Three pairs of cable plugs lie inside the hollow aluminium forearm of a palletizing robot. A fitter reaches them through an opening in its side, 146 mm long and 112 mm high, and this part closes it. The face around the opening is flat but left as cast and painted, and its wall is 13 mm thick. Other openings in the forearm stay open, so the part need not seal; it has to keep out splinters and stand a knock or a hand leaning on it, say 300 N. It comes off only for service, but then without special tools. The hall is damp. We need 400 a year.

With no need to seal, a flat sheet on the cast face is enough: no gasket, and no milling under it. I cut it by laser from DC01, 3 mm thick, and paint it.

At 192 by 168 mm it laps the opening by at least 23 mm on every side. That leaves room for screws in sound metal beside the opening, and covers its cast edge.

Four M6 screws hold it, 168 by 144 mm apart, in 6.6 mm holes 12 mm from the edges. One hex key opens it. The forearm's wall is thick enough for the M6 threads.

If 300 N press on the middle, and I count only a strip 100 mm wide across the 112 mm height, the stress is 300 · 112 / 4 / (100 · 3² / 6) = 56 MPa, well within mild steel. The corners are rounded to 8 mm, so they don't catch sleeves or cloths.

The part in build123d (millimetres):

```python
"""Forearm hatch."""

import math
from collections import namedtuple
from build123d import *

Eye = namedtuple("Eye", "u v r")  # a round end of an outline; its other nodes are corners (u, v, fillet)


def polar(radius, degrees):
    return radius * math.cos(math.radians(degrees)), radius * math.sin(math.radians(degrees))


def grid(us, vs):
    return [(u, v) for u in us for v in vs]


CLEARANCE = {3: 3.4, 4: 4.5, 5: 5.5, 6: 6.6, 8: 9, 10: 11, 12: 13.5, 16: 17.5, 20: 22}  # ISO 273
HATCH = (192, 168, 3)
HATCH_SCREWS = grid([-84, 84], [-72, 72])


def outline(nodes, inset=0.0):
    """A face bounded by straights and tangent arcs, through filleted corners and round eyes."""
    if sum(a[0] * b[1] - b[0] * a[1] for a, b in zip(nodes, nodes[1:] + nodes[:1])) < 0:
        nodes = nodes[::-1]
    normals = []
    for a, b in zip(nodes, nodes[1:] + nodes[:1]):
        step = (a.r if isinstance(a, Eye) else 0) - (b.r if isinstance(b, Eye) else 0)
        normals.append(math.atan2(b[1] - a[1], b[0] - a[0]) - math.acos(step / math.dist(a[:2], b[:2])))
    arcs = []
    for k, node in enumerate(nodes):
        before, centre, radius = normals[k - 1], Vector(node[:2]), node[2]
        turn = (normals[k] - before) % math.tau
        if not isinstance(node, Eye):
            turn = math.remainder(turn, math.tau)
            radius = math.copysign(radius, turn)
            centre -= Vector(polar(radius / math.cos(turn / 2), math.degrees(before + turn / 2)))
        arcs.append([centre + Vector(polar(radius - inset, math.degrees(before + turn * share))) for share in (0, 0.5, 1)])
    edges = []
    for arc, following in zip(arcs, arcs[1:] + arcs[:1]):
        edges += [Edge.make_three_point_arc(*arc), Edge.make_line(arc[2], following[0])]
    return Face(Wire(edges))


def box_nodes(u0, u1, v0, v1, r):
    return [(u0, v0, r), (u1, v0, r), (u1, v1, r), (u0, v1, r)]


nodes = box_nodes(-HATCH[0] / 2, HATCH[0] / 2, -HATCH[1] / 2, HATCH[1] / 2, 8)
t = HATCH[2]
holes = [(CLEARANCE[6], HATCH_SCREWS)]

with BuildPart() as part:
    with BuildSketch():
        add(outline(nodes))
        for d, spots in holes:
            with Locations(*spots):
                Circle(d / 2, mode=Mode.SUBTRACT)
    extrude(amount=t)

result = part.part
```
